A thin steel tube guards the wrist's motor leads inside a robot's hollow forearm drive. One end must be fixed to the forearm by a flange.

- The tube is Ø25 outside and is bonded into the flange with retaining compound. It reaches 256 mm back from the datum, and a plain bearing holds it near its far end.
- Datum: the floor of a recess in the forearm, Ø50 and 8 mm deep. From it a Ø30 bore runs 10 mm on through the wall, on the same axis.
- The floor has four M3 threads on Ø38.
- The tube turns with the forearm, ±190°, and carries only the drag of four leads.
- 300 a year.

What matters here is direction: the tube's far end is 256 mm away, so a small tilt at the flange becomes a large error there. A short pilot alone could tilt, so a wide face does the squaring.

The flange is Ø48 and 3 mm thick, nearly filling the Ø50 recess, and seats on its floor. A hub of Ø29.96, 10 mm long, centres it in the Ø30 bore. Hub, face and bore are all round about one axis, so the piece is turned from C45.

The Ø25.04 bore leaves a thin film for the compound and runs the full 13 mm through hub and flange. That gives π × 25 × 13, about 1,000 mm² of bond, ample for the drag of the leads. The face squares only the flange, though: 0.04 mm of play over 13 mm lets the tube lean by 0.04 / 13 × 256, about 0.8 mm at its far end. A jig must therefore hold the tube square to the flange's face until the compound has set. Four plain holes take the M3 screws.

The model, in FreeCAD:

```python
"""Guard flange. Its hub is the guard's pilot in the forearm; the bore leaves room for the adhesive."""

import math
import FreeCAD as App
import Part
from FreeCAD import Vector

CLEAR = {3: 3.4, 4: 4.5, 5: 5.5, 6: 6.6, 8: 9, 10: 11, 12: 13.5, 16: 18}
EDGE = 0.3
SLIP = 0.04  # off the diameter of a spigot


def circle_of(d, count, start=0, at=(0, 0)):
    return angles_on(d, [start + 360 * k / count for k in range(count)], at)


def angles_on(d, angles, at=(0, 0)):
    return [(at[0] + d / 2 * math.cos(math.radians(a)), at[1] + d / 2 * math.sin(math.radians(a))) for a in angles]


GUARD = 25
GUARD_FLANGE = (48, 3)
GUARD_FACE = 310
GUARD_HUB = 30
GUARD_SCREWS = circle_of(38, 4)
ROOT = (299, 320)


def rod(d, start, end, at=(0, 0)):
    return Part.makeCylinder(d / 2, end - start, Vector(at[0], at[1], start))


(flange, thick), start = GUARD_FLANGE, GUARD_FACE - ROOT[1]
hub = GUARD_HUB - SLIP
part = rod(hub, start, 0).fuse(rod(flange, 0, thick))
part = part.cut(rod(GUARD + SLIP, start, thick)).removeSplitter()

# Break every outside corner; the one between hub and flange stays sharp
corners = [
    e for e in part.Edges
    if isinstance(e.Curve, Part.Circle)
    and not (abs(e.Curve.Center.z) < 1e-6 and abs(e.Curve.Radius - hub / 2) < 1e-6)
]
part = part.Solids[0].makeChamfer(EDGE, corners)

for at in GUARD_SCREWS:
    part = part.cut(rod(CLEAR[3], 0, thick, at))

result = part
Part.show(result)
```
